Design the shaft that joins a drone's rotor to its motor bearings. Heights are in mm, up from the lower face of the lower bearing.

Two 6001 bearings, bore 12, sit at 0 to 8 and 18 to 26, with a loose spacer between. Above them the motor's bell has a 12.00 bore from 26 to 34.5. A blade holder rests on the bell's top at 34.5 and needs centring by its 16 mm bore, 7 deep. A standard 12 x 1 circlip bears up against the lower bearing.

The bell drives the holder directly, so no torque comes through the shaft. It takes up to 147 N of lift, from the bell down to the circlip, at 4,300 rpm. A wave washer under the upper bearing's outer ring pushes the shaft up with another 40 N, which the circlip also holds. Rain and spray run over the top, and there are electronics underneath. Weight matters. We make 1,200 a year.

Lift pulls the bell up, so the shaft gets a head above it and a circlip groove below the bearings. The head is 15.96 mm across and 2 mm thick, and it doubles as the pilot for the blade holder.

I turn it in 303 stainless, which cuts cleanly and resists rust, then grind the seats: 12.006 mm for the bearings and 12.03 mm in the bell, a firm press. The larger end goes in last, so the firm press comes only over the last 8 mm.

The groove is 11.5 mm in diameter. Its shoulder has about 9 mm², and 187 N on it, lift and wave washer together, is 20 MPa. A 7 mm bore from below takes out some 11 g. It stops 5 mm short of the top, because a through hole would lead water down onto the electronics. At the groove 2.25 mm of wall is left, 65 mm² in all, which sees about 3 MPa.

The part in CadQuery (millimetres):

```python
"""Motor shaft, head up. The lower face of the lower bearing, from which the brief counts heights, lies at z = 12."""

import cadquery as cq

LEAD_IN = 0.5
STATOR_Z = 20
STATOR_H = 18
SHAFT_D, SHAFT_BORE, SHAFT_HEAD_D, SHAFT_HEAD_T, SHAFT_END = 12, 7, 16, 2, 8.5
SHAFT_BORE_L = 35  # blind, so that no water runs down it
BEARING_Z = (12, 30)
GROOVE_D = 11.5
GROOVE_W = 1.1
BELL_TOP = 46.5
PRESS, JOURNAL_D = 0.03, SHAFT_D + 0.006  # the shaft is ground: tight in the bell, k5 in the bearings
HUB_TOP = STATOR_Z + STATOR_H

GROOVE_Z = BEARING_Z[0] - GROOVE_W
SHAFT_PROFILE = [(0, SHAFT_END), (JOURNAL_D / 2, SHAFT_END), (JOURNAL_D / 2, GROOVE_Z), (GROOVE_D / 2, GROOVE_Z), (GROOVE_D / 2, BEARING_Z[0]), (JOURNAL_D / 2, BEARING_Z[0]),
                 (JOURNAL_D / 2, HUB_TOP), ((SHAFT_D + PRESS) / 2, HUB_TOP + 0.5), ((SHAFT_D + PRESS) / 2, BELL_TOP), (SHAFT_HEAD_D / 2 - 0.02, BELL_TOP),
                 (SHAFT_HEAD_D / 2 - 0.02, BELL_TOP + SHAFT_HEAD_T), (0, BELL_TOP + SHAFT_HEAD_T)]

shaft = (
    cq.Workplane("XZ")
    .polyline(SHAFT_PROFILE)
    .close()
    .revolve(360, (0, 0, 0), (0, 1, 0))
    .faces("<Z")
    .edges()
    .chamfer(LEAD_IN)
    .faces(">Z")
    .edges()
    .chamfer(0.4)
)
bore = cq.Workplane("XY", origin=(0, 0, SHAFT_END)).circle(SHAFT_BORE / 2).extrude(SHAFT_BORE_L)

result = shaft.cut(bore)
```
